- Holds a fibre ferrule against a lens block inside a small transceiver, for good; 7 to 14 N, centred on the ferrule.
- Datum: y = 0 at the joint between block and ferrule, ferrule toward +y; z = 0 on the fibres' axis; mm.
- Block: 7.5 wide. Each flank has a barb at z = 0, 0.5 proud and 1.0 high, with its holding face at y = -3.6 and a slope behind it to y = -2.3.
- Ferrule: 8 long; rear flange 7 wide and 3 high.
- Two 0.25 fibres leave its rear at x = ±0.625 and must not be touched or threaded through a hole.
- Room: z = -2.1 to 2.0; 11.7 wide, but 9.6 between y = 1 and 3, and 4.8 beyond y = 9.8, up to y = 20.
- Fitted by hand from the rear, without a tool.
- 0 to 70 °C; 200,000 a year.

A steady push in this little room, with no loose screw near the optics, suits a snap-on spring. It is stainless 301 strip, 0.15 thick and 3 high, pierced in a progressive die and formed on a multi-slide.

Two arms run forward along the block. A window in each, 1.2 high, drops over the barb, and 1 mm of strip ahead of it takes the pull.

Behind the ferrule the strip bows inward to two noses that press on the flange at x = ±2.4, on either side of the fibres. They run the full 3 mm height, so the push stays on the axis. Unloaded, they stand 0.35 inside the ferrule's rear face; springing back by that much gives an estimated 9 to 12 N, to be measured.

Between the noses a narrow loop runs back to y = 13, passing through the 4.8 gap. It adds spring length. A notch 1.6 wide, open from below, lets the clip come down over the fibres.

The part in CadQuery (millimetres):

```python
"""Ferrule clip."""

from math import radians, tan
import cadquery as cq

PLAY = 0.1
LENS_W = 7.5
BARB_Y = -3.6
BARB_L = 1.3
BARB_H = 1
MT_L = 8
CLIP_T, CLIP_R, CLIP_H, CLIP_TIP_Y, CLIP_NOTCH_W = 0.15, 0.6, 3, -4.6, 1.6
CLIP_SPAN, CLIP_BOW, CLIP_BIGHT, CLIP_PRESS = 10, 16, (3.4, 5), 0.35  # two noses and the bight between them press the ferrule home with 10 N
FIBRE_D = 0.25


def bent(line, t, r, width):
    """A strip bent along its middle line (x, y) with inside radius r."""
    points = [cq.Vector(x, y, 0) for x, y in line]
    path = cq.Wire.makePolygon(points).fillet(r + t / 2)
    start = cq.Plane(origin=points[0], xDir=(0, 0, 1), normal=points[1] - points[0])
    return cq.Workplane(start).rect(width, t).sweep(path)


def clip_line():
    """The clip's middle line (x, y), from tip to tip."""
    (bight_w, bight_l), bow = CLIP_BIGHT, radians(CLIP_BOW)
    nose_y = MT_L - CLIP_PRESS + CLIP_T / 2 - (CLIP_R + CLIP_T / 2) * (1 / tan(radians(45) - bow / 2) - 1)
    half = [(bight_w / 2, MT_L + bight_l), (bight_w / 2, nose_y), (CLIP_SPAN / 2, nose_y + (CLIP_SPAN - bight_w) / 2 * tan(bow)), ((LENS_W + CLIP_T) / 2, CLIP_TIP_Y)]
    return [(-x, y) for x, y in half[::-1]] + half


barb_windows = cq.Workplane("XY", origin=(0, BARB_Y, 0)).box(
    2 * LENS_W, BARB_L + 2 * PLAY, BARB_H + 2 * PLAY, centered=(True, False, True)
)
fibre_notch = cq.Workplane("XY", origin=(0, 0, -CLIP_H)).box(
    CLIP_NOTCH_W, 2 * MT_L, CLIP_H + FIBRE_D, centered=(True, False, False)
)

result = bent(clip_line(), CLIP_T, CLIP_R, CLIP_H).cut(barb_windows).cut(fibre_notch)
```
